A tray for a cart's control electronics, about 3 kg with cables, hung between two girders above the wheel drives. 30 a year.

Origin midway between the girders, level with their tops; x to the cart's end. Girders: inner faces y = ±280, tops 60 wide, M4 threads at x = ±120, y = ±310. The drives rise to z = -124 and throw up dust and the odd splash.

To be mounted:
- two drivers, M4 on 154 x 62, centred at x = 30, y = ±205;
- a 35 mm rail, M4 at x = 85, y = ±125; its tallest unit stands 92 above the tray's floor;
- a circuit board on six M3 standoffs, at x = -70 and 20, y = 0 and ±70;
- two cable frames at x = -100, y = ±97, each with M4 screws 144 apart and a passage of 122 x 26.

It must come out upwards, fully wired up to its plugs.

Splashes come from below and from the sides, so a flat plate won't do. I fold a pan with four walls from one laser-cut blank. Its floor lies 91 mm below the girders' tops, so the walls cover nearly the whole height of the units, and its underside still clears the drives by 29 mm.

The side walls turn outwards into flanges that lie on the girders, so the tray drops in from above and hangs before any screw is in. The walls stand 4 mm off the girders. The flange holes are 5.5 mm for M4 screws, which takes up what welding has moved.

Galvanised sheet needs no paint. I take 4 mm so that the M4 and M3 threads can be cut in the floor itself, with no nuts underneath. Small reliefs stay open at the pan's lower corners and let water out. The two cable passages are cut in the floor, under their frames.

CAD program (CadQuery, mm):

```python
"""Control tray. z = 0 is its floor's upper face, 91 below the girders' tops."""

import cadquery as cq

SHEET = 4
BEND_R = 4  # inside radius of all brake bends
SKIRT_TOP = 360
GIRDER_Y = 310
EAR = 14
TRAY_Z = 265
TRAY_L = 300
TRAY_W = 544
TRAY_FLANGE = 55
TRAY_PITCH = 240
DRIVER_AT = (30, 205)
DRIVER_L = 140
DRIVER_W = 90
DIN_X = 85
DIN_PITCH = 250
BOARD_X = -25
BOARD_L = 100
BOARD_W = 150
BOARD_EDGE = 5
ENTRY_Y = 97
ENTRY_PITCH = 144
ENTRY_CUT_L = 122
ENTRY_CUT_W = 26
RISER_X = -100  # where a motor's cables come up through their tray
CLEAR = {3: 3.4, 4: 4.5, 5: 5.5, 6: 6.6, 8: 9, 10: 11, 12: 13.5, 16: 17.5}
GIRDER_TOP = SKIRT_TOP - SHEET
SIDES = (-1, 1)


def grid(dx, dy, x=0, y=0):
    return [(x + i * dx / 2, y + j * dy / 2) for i in SIDES for j in SIDES]


def folded(plane, half, inside, outside, length):
    """A bent sheet, from half its section's outline and the corners inside and outside its bends."""
    outline = half + [(-u, z) for u, z in reversed(half)]
    body = cq.Workplane(plane).polyline(outline).close().extrude(length, both=True)
    along = "|X" if plane == "YZ" else "|Y"

    def at(corners):
        def chosen(edge):
            c = edge.Center()
            across = abs(c.y if plane == "YZ" else c.x)
            return any(abs(across - u) < 0.01 and abs(c.z - z) < 0.01 for u, z in corners)

        return chosen

    body = body.edges(along).filter(at(inside)).fillet(BEND_R)
    return body.edges(along).filter(at(outside)).fillet(BEND_R + SHEET)


TRAY_SCREWS = grid(TRAY_PITCH, 2 * GIRDER_Y)
DRIVER_SCREWS = [p for s in SIDES for p in grid(DRIVER_L + EAR, DRIVER_W - 2 * EAR, DRIVER_AT[0], s * DRIVER_AT[1])]
DIN_SCREWS = [(DIN_X, s * DIN_PITCH / 2) for s in SIDES]
BOARD_HOLES = [(i * (BOARD_L / 2 - BOARD_EDGE), j * (BOARD_W / 2 - BOARD_EDGE)) for i in SIDES for j in (-1, 0, 1)]
ENTRY_SCREWS = [(RISER_X, s * ENTRY_Y + k * ENTRY_PITCH / 2) for s in SIDES for k in SIDES]

holes = DRIVER_SCREWS + DIN_SCREWS
standoffs = [(BOARD_X + x, y) for x, y in BOARD_HOLES]

side, end, top, relief = TRAY_W / 2, TRAY_L / 2, GIRDER_TOP - TRAY_Z, BEND_R + SHEET + 1
flange_end = side + SHEET / 2 + TRAY_FLANGE
wall_top = top + SHEET / 2 - relief

pan = folded(
    "YZ",
    [
        (side + SHEET, -SHEET),
        (side + SHEET, top),
        (flange_end, top),
        (flange_end, top + SHEET),
        (side, top + SHEET),
        (side, 0),
    ],
    inside=[(side, 0), (side + SHEET, top)],
    outside=[(side + SHEET, -SHEET), (side, top + SHEET)],
    length=TRAY_L / 2 - SHEET - 0.5,
)

# leaves the corner reliefs, which also drain it
pan = pan.cut(
    cq.Workplane("XY", origin=(0, 0, -SHEET))
    .pushPoints([(s * end, 0) for s in SIDES])
    .box(2 * relief, 2 * TRAY_W, 2 * relief)
)

pan = pan.union(
    folded(
        "XZ",
        [(end, -SHEET), (end, wall_top), (end - SHEET, wall_top), (end - SHEET, 0)],
        inside=[(end - SHEET, 0)],
        outside=[(end, -SHEET)],
        length=TRAY_W / 2 + SHEET - relief,
    )
)

# the end walls close the corners
pan = pan.union(
    cq.Workplane("XY", origin=(0, 0, relief - SHEET))
    .pushPoints([(s * (end - SHEET / 2), 0) for s in SIDES])
    .rect(SHEET, TRAY_W + 2 * SHEET)
    .extrude(wall_top - relief + SHEET)
)

pan = pan.cut(
    cq.Workplane("XY")
    .pushPoints([(RISER_X, s * ENTRY_Y) for s in SIDES])
    .rect(ENTRY_CUT_W, ENTRY_CUT_L)
    .extrude(-SHEET)
    .edges("|Z")
    .fillet(3)
)

for points, d in ((TRAY_SCREWS, CLEAR[4] + 1), (holes + ENTRY_SCREWS, 4), (standoffs, 3)):
    pan = pan.cut(cq.Workplane("XY").pushPoints(points).circle(d / 2).extrude(2 * top, both=True))

result = pan
```
